This plate carries a 6.4 kN lift linkage and sets its geometry. Datum: plate centre and top face, x forward. Four bearing blocks stand at x = 88.1 and -231.9, y = ±208. Each has two M8 threads 30 apart along x, with a 6 mm dowel between them. Two guides stand at (144, 104) and (-144, -104), with 42 mm spigots, 68 mm flanges and four M5 screws on a 55 mm circle. The plate rests on chassis pads centred at x = 101.1 and -218.9, 104 long, from y = ±197 to ±232. Their M8 threads lie ±44.5 from each centre at y = ±220; dowels stand at (125.1, ±220). Links and levers hang 15 mm below the top face at x = ±160, y = ±154 to ±195. Wheel motors within x = ±40, outboard of y = ±102, dip up to 12 mm below it. A camera looks down through the centre. Small fittings stand on the top face, on M3 screws: the camera's tower at (±58, ±22), a cable bracket at (-51, -49) and (-51, -63), an IO board at (-187, ±55) and (-121, ±55), and a sounder at (-186, 105) and (-134, 105). The linkage pushes fore and aft with 6.6 kN. We need 200 a year.

The shafts must stay parallel and square to the guides, so every seat belongs in one piece. I cut it from 6061-T6 plate, face both sides to 15 mm, and make the guide bores and all dowel holes in one holding.

The outline follows the loads. There is a cross member under each shaft, and its ends lie over the pads, so the blocks press almost straight down into the chassis. A lobe carries each guide. Between them the plate narrows to y = ±96, 6 mm clear of the motors, and it is cut back beside each cross member where the links hang.

The block screws come from below with their heads sunk 8.5 mm, so the underside stays flat on the pads. That leaves 6.5 mm of plate under each head. The guides' M5 threads use the full 15 mm. A 70 mm hole gives the camera its view. The plate also has a window behind the centre and M3 threads for small fittings.

The part in build123d (millimetres):

```python
"""Lift base. One machined plate sets both cross shafts and both guides. z = 0 is its underside; the brief's datum, the top face, lies at z = 15."""

from collections import namedtuple
from math import asin, cos, degrees, radians, sin
from build123d import *

SIDES = (1, -1)  # left, right
ON = (Align.CENTER, Align.CENTER, Align.MIN)
LEAD = 0.5
CLEAR = {3: 3.4, 4: 4.5, 5: 5.5, 6: 6.6, 8: 9, 10: 11}
PITCH = {3: 0.5, 4: 0.7, 5: 0.8, 6: 1, 8: 1.25, 10: 1.5}
CAP_HEAD = {3: 5.5, 4: 7, 5: 8.5, 6: 10, 8: 13, 10: 16}  # ISO 4762
DOWEL_D = 6
TRIM = 12
STROKE = 70
BELL_ARM = 80
SWING = degrees(asin(STROKE / 2 / BELL_ARM))
LUG_XS, SHAFT_Z = (160, -160), 92
SHAFT_XS = [x - BELL_ARM * cos(radians(SWING)) for x in LUG_XS]
BLOCK_Y = 197
BLOCK_H = 39
BLOCK_W = 22
BLOCK_PITCH = 30
BASE_T, BASE_Y, BASE_LOBE_Y, BASE_WAIST_Y, BASE_WAIST_X, BASE_R = 15, 228, 138, 96, -68, 6
BASE_BACK, BASE_NECK, BASE_TOE = 39, 18, 65  # behind and ahead of a cross shaft
BASE_PITCH, BASE_SCREW_Y, BASE_DOWEL_OFF, BASE_SUNK, BASE_THREAD, BASE_WINDOW = 89, 220, 24, 8.5, 9, (54, 96)
GUIDE_X = 144
GUIDE_Y = 104
GUIDE_D = 42
GUIDE_FLANGE_D = 68
GUIDE_PCD = 55
BASE_TOP = SHAFT_Z - BLOCK_H
VIEW_D = 70
Unit = namedtuple("Unit", "at turn size ears grid power tilt sideways", defaults=[(), 0, False])
SOUNDER = Unit((-160, 105, BASE_TOP), 0, (40, 40, 24), (0,), (1, 1, 0))
EAR_L = 12
IO_AT = (-154, 0)
IO_HOLES = (110, 66)
TOWER_SCREW = (58, 22)
FOOT_SCREW = 10
LOOP_X = -65
LOOP_Y = -56
LOOP_FOOT = 24
LOOP_PITCH = 14


def polar(r, angle, about=(0, 0)):
    return about[0] + r * cos(radians(angle)), about[1] + r * sin(radians(angle))


def circle_of(pcd, count, start=0):
    return [polar(pcd / 2, start + 360 * k / count) for k in range(count)]


def corners_of(length, width, about=(0, 0)):
    return [(about[0] + i * length / 2, about[1] + j * width / 2) for i in SIDES for j in SIDES]


def unit_place(unit):
    return Pos(unit.at) * Rot(0, 0, unit.turn) * Rot(unit.tilt, 0, 0)


def ear_holes(unit):
    return [(s * (unit.size[0] + EAR_L) / 2, y) for s in SIDES for y in unit.ears]


def unit_seats(*units):
    return [unit_place(u) * Pos(p) for u in units for p in ear_holes(u)]


def unit_holes(*units):
    return [tuple(seat.position) for seat in unit_seats(*units)]


GUIDES = [(s * GUIDE_X, s * GUIDE_Y) for s in SIDES]
GUIDE_SCREWS = [(x + u, y + v) for x, y in GUIDES for u, v in circle_of(GUIDE_PCD, 4, 45)]
BLOCKS = [(x, s * (BLOCK_Y + BLOCK_W / 2)) for x in SHAFT_XS for s in SIDES]
BLOCK_SCREWS = [(x + k * BLOCK_PITCH / 2, y) for x, y in BLOCKS for k in SIDES]
PAD_XS = [x + (BASE_TOE - BASE_BACK) / 2 for x in SHAFT_XS]
BASE_SCREWS = [(x + k * BASE_PITCH / 2, s * BASE_SCREW_Y) for x in PAD_XS for s in SIDES for k in SIDES]
BASE_DOWELS = [(PAD_XS[0] + BASE_DOWEL_OFF, s * BASE_SCREW_Y) for s in SIDES]
TOWER_SCREWS = corners_of(2 * TOWER_SCREW[0], 2 * TOWER_SCREW[1])
IO_SCREWS = corners_of(*IO_HOLES[::-1], IO_AT)
LOOP_HOLES = [(LOOP_FOOT - FOOT_SCREW, s * LOOP_PITCH / 2) for s in SIDES]
FITTING_SCREWS = TOWER_SCREWS + [(LOOP_X + x, LOOP_Y + y) for x, y in LOOP_HOLES]


def outline(points, radius=0):
    """A closed outline through the points, with rounded corners."""
    turning = sum(a[0] * b[1] - b[0] * a[1] for a, b in zip(points, [*points[1:], points[0]]))
    with BuildSketch() as s:
        Polygon(*(points if turning > 0 else points[::-1]), align=None)
        if radius:
            fillet(s.vertices(), radius)
    return s.sketch


def turned(profile):
    """A solid of revolution about z from (radius, z) points."""
    with BuildPart() as p:
        revolve(Plane.XZ * outline(profile), Axis.Z)
    return p.part


def bore(d, long):
    """A through bore from z = 0 with a lead-in at both mouths, as a cutter."""
    return turned([(0, 0), (d / 2 + LEAD, 0), (d / 2, LEAD), (d / 2, long - LEAD), (d / 2 + LEAD, long), (0, long)])


def holes(points, d, z0, z1):
    """Round holes along z, as a cutter."""
    with BuildPart() as p:
        with Locations([(q[0], q[1], z0) for q in points]):
            Cylinder(d / 2, z1 - z0, align=ON)
    return p.part


def blind_thread(d, deep):
    """A tapped blind hole down from z = 0, with its longer core hole, as a cutter."""
    core, end = round(d - PITCH[d] + 0.01, 1) / 2, deep + 3 * PITCH[d]
    return turned([(0, 0), (d / 2, 0), (d / 2, -deep), (core, -deep), (core, -end), (0, -end - 0.6 * core)])


def base_outline():
    """A cross member under each shaft, cut away for the links and the wheel motors, and a lobe under each guide."""
    front, rear = ([(x - BASE_BACK, BASE_Y), (x + BASE_TOE, BASE_Y), (x + BASE_TOE, BLOCK_Y), (x + BASE_NECK, BLOCK_Y)] for x in SHAFT_XS)
    left = [*rear, (rear[-1][0], BASE_LOBE_Y), (BASE_WAIST_X, BASE_LOBE_Y), (BASE_WAIST_X, BASE_WAIST_Y), (front[0][0], BASE_WAIST_Y), *front]
    neck, nose = front[-1][0], GUIDE_X + GUIDE_FLANGE_D / 2
    lobe = [(neck, BASE_LOBE_Y), (nose, BASE_LOBE_Y), (nose, GUIDE_Y - GUIDE_FLANGE_D / 2), (neck, 0)]
    return outline([*left, *lobe, *((x, -y) for x, y in reversed(left))], BASE_R)


BASE_THREADS = [*FITTING_SCREWS, *IO_SCREWS, *((x, y) for x, y, _ in unit_holes(SOUNDER))]

with BuildPart() as p:
    with BuildSketch():
        add(base_outline())
        Circle(VIEW_D / 2, mode=Mode.SUBTRACT)
        with Locations(IO_AT):
            RectangleRounded(*BASE_WINDOW, TRIM, mode=Mode.SUBTRACT)
    extrude(amount=BASE_T)
    for points, d in ((GUIDES, GUIDE_D), (BLOCKS + BASE_DOWELS, DOWEL_D)):
        add([Pos(at) * bore(d, BASE_T) for at in points], mode=Mode.SUBTRACT)
    add(holes(GUIDE_SCREWS, 5, 0, BASE_T), mode=Mode.SUBTRACT)
    add(holes(BLOCK_SCREWS + BASE_SCREWS, CLEAR[8], 0, BASE_T), mode=Mode.SUBTRACT)
    add(holes(BLOCK_SCREWS, CAP_HEAD[8] + 1, 0, BASE_SUNK), mode=Mode.SUBTRACT)
    add([Pos(x, y, BASE_T) * blind_thread(3, BASE_THREAD) for x, y in BASE_THREADS], mode=Mode.SUBTRACT)

result = p.part
```
